- Joins a bristle tuft to the hub of a robot's side brush, and lets the arm give way when it catches on a chair leg or a cable.
- Datum: centre of the hub's socket mouth, z outward along the arm, x downward. The arm slopes 11° to the floor; the datum lies 9.2 mm above it.
- Hub slot, T-shaped: neck 2.6 wide and 2.2 deep, then a head 4.4 wide, to a depth of 5.8. It is open at the top and closed below at x = 1.8.
- Tuft: nylon filaments, 2.6 mm in diameter at the root, tips 59 mm from the datum. The root starts at z = 1.
- A stalled drive puts 0.15 / 0.071 = 2.1 N sideways on one tip.
- The sleeve must clear the floor by 4 mm.
- Wet dust, hair, constant flexing.
- 1,200,000 a year.

A stiff arm would snap or stall the drive, so the joint itself is soft: TPE, shot straight over the tuft's root. The melt grips the filaments and there is nothing to glue, which counts at 1.2 million pieces.

The sleeve holds the tuft over 7 mm. Outside it is 5.6 x 6.2 mm at the hub and narrows by 2° per side, so it bends progressively. The wall round the tuft goes from 1.5 mm to about 1.2 at the mouth. Its lower edge stays some 5 mm above the floor.

A T-shaped root slides into the slot from above and stops on the closed end. Neck and head are 0.15 mm larger per side than the slot, and the head's shoulder lies 0.15 mm nearer the sleeve than the slot's, so the rubber pulls the sleeve tight against the hub. A pull on the bristles bears on the T's shoulders and doesn't depend on friction.

The part in CadQuery (millimetres):

```python
"""Brush sleeve."""

import cadquery as cq

SIDES = (-1, 1)  # left, right
SLEEVE_L = 8
TUFT_D = 2.6


def tenon(grip, length):
    """The T on a sleeve's root, across its arm and along it."""
    neck, head = 1.3 + grip, 2.2 + grip
    return [(s * y, z) for s in SIDES for y, z in ((neck, 0), (neck, grip - 2.2), (head, grip - 2.2), (head, -length))[::s]]


sleeve = (
    cq.Workplane("XY")
    .placeSketch(cq.Sketch().rect(5.6, 6.2).vertices().fillet(1.8))
    .extrude(SLEEVE_L, taper=2)
)
sleeve = sleeve.union(cq.Workplane("YZ").polyline(tenon(0.15, 4.2)).close().extrude(1.8, both=True))
sleeve = sleeve.faces(">Z").workplane(origin=(0, 0, SLEEVE_L)).hole(TUFT_D, SLEEVE_L - 1)

result = sleeve
```
